An upright aluminium plate carries the guide rails of six syringe drives, and this part braces it against the base plate so that it doesn't lean forward when the drives push. From the corner where the upright's front face meets the base, screws arrive through the upright at 20 and 135 mm up, and one through the base 49 mm forward, all M4, reaching 8 mm into the part, and in one vertical plane; a steel strip 2 mm thick lies across the base from 19 to 41 mm forward and must pass underneath. Each drive can tilt the upright with 17 N m and three drives may load one brace at once; there is room 15 mm wide, 150 mm high and 70 mm forward, the place is dry and closed, and the yearly need is 160.

Three drives give 51 N m, and what counts is stiffness and a true right angle. I mill a triangular web from 6061, so that its two seats come out square to each other, and anodise it.

It is 8 mm thick, which leaves 2 mm beside an M4 thread in its edge. The threads are 9.5 mm deep. It stands 143 mm high, enough to reach past the upper screw, and its foot runs 55 mm forward, past the toe screw. A notch 26 mm wide and 4 mm high clears the strip by 2 mm at each side and above.

If the web alone took all 51 N m at 100 mm up, where it is 28 mm deep, 8 × 28² / 6 = 1,045 mm³ would see 49 MPa. Over the notch's front end the web is still 49 mm high, so the notch costs little stiffness.

The part in build123d (millimetres):

```python
"""Gusset. Props the rail plate against the moment of the carriages, and bridges the retainer strip.

The corner where the upright's front face meets the base lies at y = 43, z = 0; forward is -Y.
"""

from build123d import *

PLATE_Y = 43
GUSSET_T = 8
GUSSET_H = 143
GUSSET_TOE = -6
GUSSET_SCREW_Z = (20, 135)
SCREW_Y = 13
RETAINER_W = 22
THREAD = {3: 0.5, 4: 0.7, 5: 0.8, 6: 1, 8: 1.25}
BELOW = Rot(180, 0, 0)
REAR = Rot(-90, 0, 0)
HANGS = (Align.CENTER, Align.CENTER, Align.MAX)


def holes(side, points, d, depth, lead=0.0):
    """Holes from the given side, with a lead-in or countersink of that width."""
    with Locations(*[Pos(*p) * side for p in points]):
        Cylinder(d / 2, depth, align=HANGS, mode=Mode.SUBTRACT)
        if lead:
            Cone(d / 2, d / 2 + lead, lead, align=HANGS, mode=Mode.SUBTRACT)


def tapped(side, points, m, depth):
    """Blind threads, drilled three pitches deeper."""
    holes(side, points, m, depth)
    holes(side, points, m - THREAD[m], depth + 3 * THREAD[m])


def outline(corners, plane=Plane.XY):
    """A face through corners (u, v) or (u, v, radius)."""
    with BuildSketch(plane) as sketch:
        with BuildLine():
            Polyline(*[c[:2] for c in corners], close=True)
        make_face()
        for u, v, radius in (c for c in corners if len(c) > 2):
            fillet(sketch.vertices().sort_by_distance((u, v, 0))[0], radius)
    return sketch.sketch


GUSSET = [(PLATE_Y, 0), (PLATE_Y, GUSSET_H), (PLATE_Y - 14, GUSSET_H, 2), (2 * GUSSET_TOE, 16, 2), (2 * GUSSET_TOE, 0)]
BRIDGE_Y = [SCREW_Y + side * (RETAINER_W / 2 + 2) for side in (-1, 1)]
GUSSET_BRIDGE = [(BRIDGE_Y[1], -2), (BRIDGE_Y[1], 4, 3.2), (BRIDGE_Y[0], 4, 3.2), (BRIDGE_Y[0], -2)]

with BuildPart() as gusset:
    extrude(outline(GUSSET, Plane.YZ), amount=GUSSET_T / 2, both=True)
    extrude(outline(GUSSET_BRIDGE, Plane.YZ), amount=GUSSET_T / 2, both=True, mode=Mode.SUBTRACT)
    tapped(BELOW, [(0, GUSSET_TOE, 0)], 4, 9.5)
    tapped(REAR, [(0, PLATE_Y, z) for z in GUSSET_SCREW_Z], 4, 9.5)

result = gusset.part
```
